Inside the channel lever of a juice press, one piece must hold the handle tube's end and control the swivelling link. Datum: lever hinge axis, x toward the hand, z up.

The channel is 23 mm wide inside, its web's underside at z = 14, with 4.5 mm holes in both cheeks at x = 92, z = ±8. The 20 mm tube lies at z = -2.5 and starts at x = 101; a front wall carries it at x = 147. With 200 N of hand force at x = 280 its end pushes up with about 700 N. It must not turn or pull out.

The link pivots at x = 72.5, z = 0. Its legs are 16 mm apart, with 7 mm bushes leaving 12 mm between them. Its 3 mm cross pin circles the pivot at 15.7 mm. Stop that pin at z = 3, behind the pivot, and hold it, so that a hand can free it, at x = 64.5, z = -13.5, against 0.11 N m. The link's front edge is 11 mm from the pivot. Juice and detergent; 30,000 a year.

A socket, a stop and a snap in one piece call for a moulding. Acetal is springy, slides well on a steel pin and takes water and detergent.

The socket has a 20.2 mm bore, 18 mm deep, with 0.7 degrees of draft. Its 700 N acts upward, so two ribs run from it to the lever's web and pass the force on in compression. The top stops 0.1 mm short of the web to leave room for paint. A 4.1 mm hole with a spot face, from below at x = 110, takes a rivet into the tube.

Bosses across the full 22.8 mm width take thread-forming screws at the four cheek holes. The lower one also stops the link's front edge when the plate is flipped up.

From the upper one an arm 14 mm wide runs back between the link's legs. Its underside is at z = 4.5: the cross pin stops against it at z = 3, and it clears the bushes by 1 mm. At its rear end a finger about 3 mm thick hangs down, with a nose that the pin snaps past. Walls are mostly 2 mm.

The part in FreeCAD (millimetres):

```python
"""Tube seat."""

from math import radians, sin, tan

import FreeCAD as App
import Part
from FreeCAD import Vector

SHEET = 2
LEVER_L = 148
LEVER_H = 32
WEB_Z = LEVER_H / 2 - SHEET
SEAT_SCREWS = [(92, -8), (92, 8)]
TUBE_D, TUBE_Z = 20, -2.5
TUBE_X = 101
TUBE_RIVET_X = 110
SEAT_W, ARM_W, SEAT_WALL, SEAT_DRAFT = 22.8, 14, 2, 0.7
SEAT_TOP = WEB_Z - 0.1  # room for the powder coat
ARM_X, ARM_Z = 51, 4.5  # the arm's rear end and underside
CATCH = [(ARM_X + 0.3, -11.3, 10), (62.6, -14.5, 0.9), (63.2, -12.6, 0.9), (54.2, -9.5, 8), (54.2, ARM_Z, 1)]  # a spring finger
SOCKET_D, SOCKET_BORE, SOCKET_X, SOCKET_L = 24.6, TUBE_D + 0.2, TUBE_X - 0.5, 18
SOCKET_RIBS, SPOT_D, SPOT_Z = (103, 115), 9, -14  # the rivet's head sits on a spot face
BOSS_R = 4
BOSS_HOLE = 3.1
RIVET_D = 4
TUBE_RIVET_HOLE = 4.1


def outline(corners):
    """A wire through corners, rounded where a corner has a radius."""
    points = [Vector(c[0], c[1], 0) for c in corners]
    bends = []
    for i, corner in enumerate(corners):
        point = points[i]
        if len(corner) < 3:
            bends.append((point, point, point))
            continue
        radius = corner[2]
        back = (points[i - 1] - point).normalize()
        ahead = (points[(i + 1) % len(points)] - point).normalize()
        half_angle = back.getAngle(ahead) / 2
        reach = radius / tan(half_angle)
        middle = point + (back + ahead).normalize() * (radius / sin(half_angle) - radius)
        bends.append((point + back * reach, middle, point + ahead * reach))
    edges = []
    for i, (start, middle, end) in enumerate(bends):
        if len(corners[i]) > 2:
            edges.append(Part.Arc(start, middle, end).toShape())
        edges.append(Part.LineSegment(end, bends[(i + 1) % len(bends)][0]).toShape())
    return Part.Wire(edges)


def drafted(wire, depth, draft):
    """A side view's wire, extruded by depth to both sides of the middle and narrowing by draft."""
    end = wire.makeOffset2D(-depth * tan(radians(draft)), 2).Wires[0]
    end.translate(Vector(0, 0, depth))
    half = Part.makeLoft([wire, end], True, True)
    both = half.fuse(half.mirror(Vector(0, 0, 0), Vector(0, 0, 1)))
    return both.rotated(Vector(0, 0, 0), Vector(1, 0, 0), 90)


def drafted_circle(x, z, radius, depth, draft):
    """A circle in the side view, extruded by depth to both sides of the middle and narrowing by draft."""
    end_radius = radius - depth * tan(radians(draft))
    left, right = [
        Part.makeCone(radius, end_radius, depth, Vector(x, 0, z), Vector(0, side, 0))
        for side in (1, -1)
    ]
    return left.fuse(right)


def socket_bore():
    """The room for the tube, from the socket's floor."""
    return Part.makeCone(
        SOCKET_BORE / 2,
        SOCKET_BORE / 2 + SOCKET_L * tan(radians(SEAT_DRAFT)),
        SOCKET_L,
        Vector(SOCKET_X, 0, TUBE_Z),
        Vector(1, 0, 0),
    )


mouth, floor, roof = SOCKET_X + SOCKET_L, SOCKET_X - SEAT_WALL, SEAT_TOP - SEAT_WALL
(boss_x, boss_z), neck = SEAT_SCREWS[1], BOSS_R - 1

# socket
profile = outline([(floor - 0.5, 0), (mouth, 0), (mouth, SOCKET_D / 2), (floor, SOCKET_D / 2, SEAT_WALL)])
seat = Part.Face(profile).revolve(Vector(0, 0, 0), Vector(1, 0, 0), 360)
seat.translate(Vector(0, 0, TUBE_Z))
seat = seat.common(Part.makeBox(2 * LEVER_L, SEAT_W, 2 * LEVER_H, Vector(-LEVER_L, -SEAT_W / 2, -LEVER_H)))

# catch, arm, and ribs from the socket up to the lever's web
ribs = []
for x in SOCKET_RIBS:
    left, right = x - SEAT_WALL / 2, x + SEAT_WALL / 2
    ribs += [(left, roof), (left, ARM_Z), (right, ARM_Z), (right, roof)]
arm = outline([(ARM_X, SEAT_TOP, 1), *CATCH, (boss_x, ARM_Z), (boss_x + neck, boss_z), (boss_x + neck, roof), *ribs, (mouth - 1, roof), (mouth - 1, SEAT_TOP)])
window = outline([(CATCH[-1][0], ARM_Z + SEAT_WALL, 1), (boss_x - neck, ARM_Z + SEAT_WALL), (boss_x - neck, roof), (CATCH[-1][0], roof, 1)])
seat = seat.fuse(drafted(arm, ARM_W / 2, SEAT_DRAFT).cut(drafted(window, ARM_W / 2, -SEAT_DRAFT)))

# middle web
web = [(ARM_X + 1, roof + 1), (ARM_X + 1, ARM_Z + 1), (boss_x - 2, ARM_Z + 1), (boss_x - 2, -boss_z - 2), (SOCKET_RIBS[1], -boss_z - 2), (SOCKET_RIBS[1], roof + 1)]
web_wire = Part.makePolygon([Vector(x, -SEAT_WALL / 2, z) for x, z in web + web[:1]])
seat = seat.fuse(Part.Face(web_wire).extrude(Vector(0, SEAT_WALL, 0)))

# screw bosses
for x, z in SEAT_SCREWS:
    seat = seat.fuse(drafted_circle(x, z, BOSS_R, SEAT_W / 2, SEAT_DRAFT))
for x, z in SEAT_SCREWS:
    seat = seat.cut(drafted_circle(x, z, BOSS_HOLE / 2, SEAT_W / 2, -SEAT_DRAFT))

# cored out over the upper boss
seat = seat.cut(drafted_circle(boss_x, SEAT_TOP + 0.5, SEAT_WALL, ARM_W, -SEAT_DRAFT))

seat = seat.cut(socket_bore())
below = Vector(TUBE_RIVET_X, 0, SPOT_Z - 1)
seat = seat.cut(Part.makeCylinder(SPOT_D / 2, 1, below))
seat = seat.cut(Part.makeCylinder(TUBE_RIVET_HOLE / 2, RIVET_D, below))

result = seat.removeSplitter()
Part.show(result)
```
